This is the large cover on the cable side of a robot's shoulder. Behind it the harness makes a free loop as the arm swings.

Datum: the shoulder axis on the flat rim of the cable housing, z up. The rim has a round head of 76.5 mm radius about the axis and a waist 134 mm wide at z = -64. Below that it widens into the turning shoulder's skirt, about 180 mm wide at the bottom, z = -169. The skirt is a vertical cylinder of 122 mm radius; its axis lies 82 mm behind the rim. From z = -149 up it becomes a low cone, which narrows to 61 mm radius at z = -118.

A gasket, 0.8 mm when squeezed, lies on the rim. The loop, a 16 mm bundle, sweeps up to 26 mm above it. Two 13 mm transport posts stand on the housing at (±16, -156), 38 mm high, and must be reachable from outside. The fixed base begins at z = -171, and the shoulder turns over it. Wires carry 200 V and flex, so metal must be earthed. 2,000 a year, IP40: no 1 mm wire may get in.

The harness loop sets the depth: 26 mm of sweep plus room to move. The skirt already stands 40 mm above the rim, so the cover carries its round face upward, flatter toward the top. That leaves about 11 mm between bundle and wall.

A shell this deep, blending a round head into a cone, is a die casting: A380 with 2.5 mm walls. The sides lean in, from 76.5 mm radius at the rim to 64 at the crown, so it leaves the die. The underside stays about 3 mm above the fixed base.

Nine M4 screws follow the rim, as the gasket needs even pressure round such a long edge. Each sits in a walled notch with 3 mm of metal under the head. Two 14 mm holes give access to the transport posts, which end about level with the surface. The gap round each post is 0.5 mm, or 0.75 on one side with the play of the screw holes: that keeps out a 1 mm wire, but not fine dust. The screw and post holes are drilled in a jig. A serrated washer under one screw earths the cover through its paint.

CAD program (FreeCAD, mm):

```python
"""Swing cable cover. The swing is the turning shoulder.

The origin is the swing's turning axis at floor level, z up. The brief's datum lies at (0, -82, 399), and the cover stands out toward -y.
"""

import math
import FreeCAD as App
import Part
from FreeCAD import Vector

SHOULDER_Z = 399
COVER_WALL, LUG_T = 2.5, 3  # LUG_T: cover metal under a screw head
GASKET_T = 0.8
CLEAR = {2.5: 2.9, 3: 3.4, 4: 4.5, 5: 5.5, 6: 6.6, 8: 9, 10: 11, 12: 13.5}  # ISO 273 medium
HEAD_D = {2.5: 4.5, 3: 5.5, 4: 7, 5: 8.5, 6: 10, 8: 13, 10: 16}  # ISO 4762


def polar(r, angle, centre=(0, 0)):
    return centre[0] + r * math.cos(math.radians(angle)), centre[1] + r * math.sin(math.radians(angle))


def mirrored_u(notches):
    """Screw notches (u, v, the way they open), with their twins on the other side of u = 0."""
    return [*notches, *((-u, v, 180 - way) for u, v, way in notches if u)]


SKIRT_Z0 = 230
SKIRT_Z1 = 250
SKIRT_R = 122
DOME_Z = 281
LID_R = 60
SWING_SPLIT = -53
SWING_PART = -82
SWING_CROWN = -122
SWING_CHEEK_R = 78
SWING_COVER_SCREWS = mirrored_u([(0, 470, 90), (*polar(71, 30, (0, SHOULDER_Z)), 30), (62, 346, -10), (54, 264, 25), (33, 237, -90)])
POSTS = [(-16, 243), (16, 243)]
POST_D = 13


def outline(circles, level, inset=0):
    """The wire of arcs and tangents that run anticlockwise round circles (x, z, r) at a level of y; r < 0 is a hollow."""
    circles = [(Vector(u, level, v), r - inset) for u, v, r in circles]
    normals = []
    for (a, ra), (b, rb) in zip(circles, circles[1:] + circles[:1]):
        normals.append(math.atan2((b - a).z, (b - a).x) - math.acos((ra - rb) / (b - a).Length))
    edges = []
    for k, (centre, r) in enumerate(circles):
        come, go = normals[k - 1], normals[k]
        turn = (go - come) % math.tau if r > 0 else -((come - go) % math.tau)
        rays = [Vector(math.cos(a), 0, math.sin(a)) for a in (come, come + turn / 2, go)]
        after, r_after = circles[(k + 1) % len(circles)]
        edges.append(Part.Arc(*(centre + ray * r for ray in rays)).toShape())
        edges.append(Part.LineSegment(centre + rays[2] * r, after + rays[2] * r_after).toShape())
    return Part.Wire(edges)


def oblong(w, h, r, centre=(0, 0)):
    return [(centre[0] + i * (w / 2 - r), centre[1] + j * (h / 2 - r), r) for i, j in ((1, 1), (-1, 1), (-1, -1), (1, -1))]


def between(a, b, part):
    return [tuple(p + (q - p) * part for p, q in zip(one, other)) for one, other in zip(a, b)]


def prism(circles, start, end, draft):
    """An outline drawn from one level of y to another, narrowing by its draft angle."""
    inset = abs(end - start) * math.tan(math.radians(draft))
    return Part.makeLoft([outline(circles, start), outline(circles, end, inset)], True, True)


def slab(start, end):
    return Part.makeBox(1400, abs(end - start), 1400, Vector(-700, min(start, end), -700))


def notches(screws, width, start, end, draft=2):
    """Recesses for screw heads that widen from their seat: U-shaped and open toward the rim."""
    return [prism([(u, v, width / 2), (*polar(16, way, (u, v)), width / 2 + 0.5)], start, end, -draft) for u, v, way in screws]


def point_on(edge, t):
    return edge.valueAt(edge.FirstParameter + t * (edge.LastParameter - edge.FirstParameter))


def edges_between(part, one, other, gap=0.01):
    """The edges of a part along which the surfaces of two bodies meet."""
    shells = one.Shells[0], other.Shells[0]
    return [e for e in part.Edges if all(Part.Vertex(point_on(e, t)).distToShape(s)[0] < gap for t in (0.3, 0.7) for s in shells)]


def shell_with_notches(skin, room, screws, screw, rim, crown, wall=COVER_WALL, lug=LUG_T):
    """A cover: its skin less its room, with a walled notch for each screw."""
    out, width = math.copysign(1, crown - rim), HEAD_D[screw] + 1.5
    hollow = room.cut(notches(screws, width + 2 * wall, rim - 2 * out, crown + 3 * out))
    return skin.cut(hollow).cut(notches(screws, width, rim + lug * out, crown + 3 * out))


def holes(spots, d, start, end):
    """Drills along +y, from one level to another."""
    return [Part.makeCylinder(d / 2, end - start, Vector(spot[0], start, spot[1]), Vector(0, 1, 0)) for spot in spots]


def dome(bottom, inset=0, reach=SKIRT_R):
    """The swing's low cone on its skirt; with a longer reach, the cone runs on past the skirt."""
    slope = (DOME_Z - SKIRT_Z1) / (SKIRT_R - LID_R - 1)
    drop = inset * math.hypot(1, slope)
    profile = [(0, bottom), (reach, bottom), (reach, SKIRT_Z1 - drop - slope * (reach - SKIRT_R)), (LID_R + 1, DOME_Z - drop), (0, DOME_Z - drop)]
    wire = Part.makePolygon([Vector(r, 0, z) for r, z in profile + profile[:1]])
    return Part.Face(wire).revolve(Vector(0, 0, 0), Vector(0, 0, 1), 360)


def keyhole(r, waist, waist_z, foot):
    """The outline of the rim or the crown: a circle about the shoulder axis on a neck."""
    return [(0, SHOULDER_Z, r), (-waist - 40, waist_z, -40), (10 - foot, 215, 10), (foot - 10, 215, 10), (waist + 40, waist_z, -40)]


def swing_crown(inset=0):
    """What lies inside the cable cover's crown: as round as the skirt at the bottom, flatter toward the top."""
    chord_y, sections = -70, []
    at_skirt = math.sqrt(SKIRT_R ** 2 - chord_y ** 2)
    for z, half in ((200, at_skirt), (250, at_skirt), (300, at_skirt + 8), (350, at_skirt + 20), (400, at_skirt + 28), (450, at_skirt + 31), (500, at_skirt + 32)):
        half -= inset * 1.2
        left, right = Vector(-half, chord_y, z), Vector(half, chord_y, z)
        arc = Part.Arc(left, Vector(0, SWING_CROWN + inset, z), right).toShape()
        sections.append(Part.Wire([arc, Part.LineSegment(right, left).toShape()]))
    return Part.makeLoft(sections, True, False, False, 8)


SWING_RIM, SWING_TOP = keyhole(SWING_CHEEK_R - 1.5, 67, 335, 56), keyhole(64, 39, 325, 34)


def over_skirt(inset=0):
    return prism(oblong(400, 400, 5, (0, SKIRT_Z0 + 200 + inset)), SWING_SPLIT + 3, SWING_CROWN - 5, 1.2)  # drafted underside


def swing_cover_body(inset, start):
    cheek = Part.makeLoft([outline(between(SWING_RIM, SWING_TOP, t), SWING_PART + t * (SWING_CROWN - SWING_PART), inset * 1.15) for t in (-0.2, 1.05)], True, True)
    cone, crown = dome(200, inset, reach=150), swing_crown(inset)
    body = cheek.fuse(cone).common(slab(SWING_PART + 6, SWING_CROWN - 1))
    blended = body.makeFillet(18 + inset, edges_between(body, cheek, cone))
    body = blended.common(crown)
    if not inset:
        rounded = [e for e in edges_between(body, blended, crown) if point_on(e, 0.5).z > SKIRT_Z1 - 2 and point_on(e, 0.5).y < SWING_PART + 5.9]
        body = body.makeFillet(3, rounded)
    return body.common(over_skirt(inset)).common(slab(start, SWING_CROWN - 5))


def swing_cable_cover_shell():
    rim = SWING_PART - GASKET_T
    return shell_with_notches(swing_cover_body(0, rim), swing_cover_body(COVER_WALL, rim + 1), SWING_COVER_SCREWS, 4, rim, SWING_CROWN)


def make_swing_cable_cover():
    screw_holes = holes(SWING_COVER_SCREWS, CLEAR[4], SWING_CROWN - 1, SWING_PART - GASKET_T + 1)
    post_holes = holes(POSTS, POST_D + 1, SWING_CROWN - 1, SWING_CROWN + 8)
    return swing_cable_cover_shell().cut(screw_holes + post_holes)


result = make_swing_cable_cover()
Part.show(result)
```
